- Carries the small catch that holds back a brake lever, and sets how far the catch hooks over it.
- Datum: the gripper body's flat face and the first of its two M4 holes. The second lies 21 mm to the right, level with it.
- Catch: 5 mm thick, 7.5 mm wide, its middle plane 15.2 mm in front of the face. It hangs on a 3 mm pin 37.25 mm right and 0.5 mm above the datum, and swings 18° to the left when the lever is reset.
- A 3 mm spring, 15.5 mm long as fitted, pushes the catch to the right, 6 mm below the datum. A fine stop there must be adjustable by the user.
- The lever presses the catch to the right with about 20 N, 15 mm below the pin, and sweeps past 12 mm below the datum.
- 1,000 a year.

The forces are small: 20 N at the lever makes 20 x 15 / 6.5 = 46 N at the stop. What matters is that the catch stays where it was set. Aluminium 6061 is enough, sawn from flat bar and milled.

The block is 56.5 x 20 x 17 mm and ends 11 mm below the datum, clear of the lever. A slot 5.4 mm wide guides the catch with 0.2 mm a side. It is 16.5 mm long, with more room on the left, where the catch swings. Its ends are rounded for the cutter.

One line of holes, drilled from the right end, serves both spring and stop: a 3.3 mm bore goes on 10 mm past the slot as the spring's pocket, and the 6 mm wall before the slot is tapped M4 for the adjusting screw.

The two fixing holes are 4.3 mm, a fine clearance for M4, so the block can't wander far when it is refitted.

CAD program (OpenSCAD, mm):

```openscad
// Latch block. x (u in the names) points right, y back and z (v) up. The datum,
// the first M4 hole at the gripper body's face, is at (44, -16, -25).

$fn = 96;

PLATE_T = 6;
FRAME_Y = -7.5;
DISC_T = 3;
FRONT_PAD_T = 2;
REAR_PAD_T = 6;
BRAKE_SHOE_T = 3;
BRAKE_SHOE_GAP = 1.2;
LEVER_T = 5;
GRIPPER_W = 32;
LATCH_SCREWS = [[44, -25], [65, -25]];
LATCH_U = [38, 94.5];
LATCH_V = [-36, -19];
LATCH_T = 20;
LATCH_HOLE = 4.3;  // ISO 273 fine for M4, which keeps the catch near its place
CATCH_PIVOT = [81.25, -24.5];
CATCH_T = 5;
CATCH_SLOT = [72, 88.5];
CALIBRATE_V = -31;
CATCH_SEAT = 62;
FRAME_FRONT = FRAME_Y - PLATE_T;
DISC_Y = FRAME_FRONT - REAR_PAD_T;
BRAKE_SHOE_Y = DISC_Y - DISC_T - FRONT_PAD_T;
NUT_Y = BRAKE_SHOE_Y - BRAKE_SHOE_T - BRAKE_SHOE_GAP;
LEVER_Y = NUT_Y - LEVER_T / 2;

u0 = LATCH_U[0];
u1 = LATCH_U[1];
v0 = LATCH_V[0];
v1 = LATCH_V[1];
front = -GRIPPER_W / 2 - LATCH_T;
eps = 0.01;

module slot() {
    translate([(CATCH_SLOT[0] + CATCH_SLOT[1]) / 2, LEVER_Y, v0 - eps])
        linear_extrude(v1 - v0 + 2 * eps)
            offset(r = 2.1)
                offset(delta = -2.1)
                    square([CATCH_SLOT[1] - CATCH_SLOT[0], CATCH_T + 0.4], center = true);
}

// Through the block from front to back, at p = [u, v]
module front_hole(p, d) {
    translate([p[0], front - eps, p[1]])
        rotate([-90, 0, 0])
            cylinder(d = d, h = LATCH_T + 2 * eps);
}

// Into the right end, along the lever's middle
module end_hole(d, depth) {
    translate([u1 + eps, LEVER_Y, CALIBRATE_V])
        rotate([0, -90, 0])
            cylinder(d = d, h = depth + eps);
}

module block() {
    difference() {
        translate([u0, front, v0])
            cube([u1 - u0, LATCH_T, v1 - v0]);
        slot();
        for (p = LATCH_SCREWS)
            front_hole(p, LATCH_HOLE);
        front_hole(CATCH_PIVOT, 3);
        end_hole(3.3, u1 - CATCH_SEAT);
        end_hole(4, u1 - CATCH_SLOT[1] + 1);
    }
}

block();
```
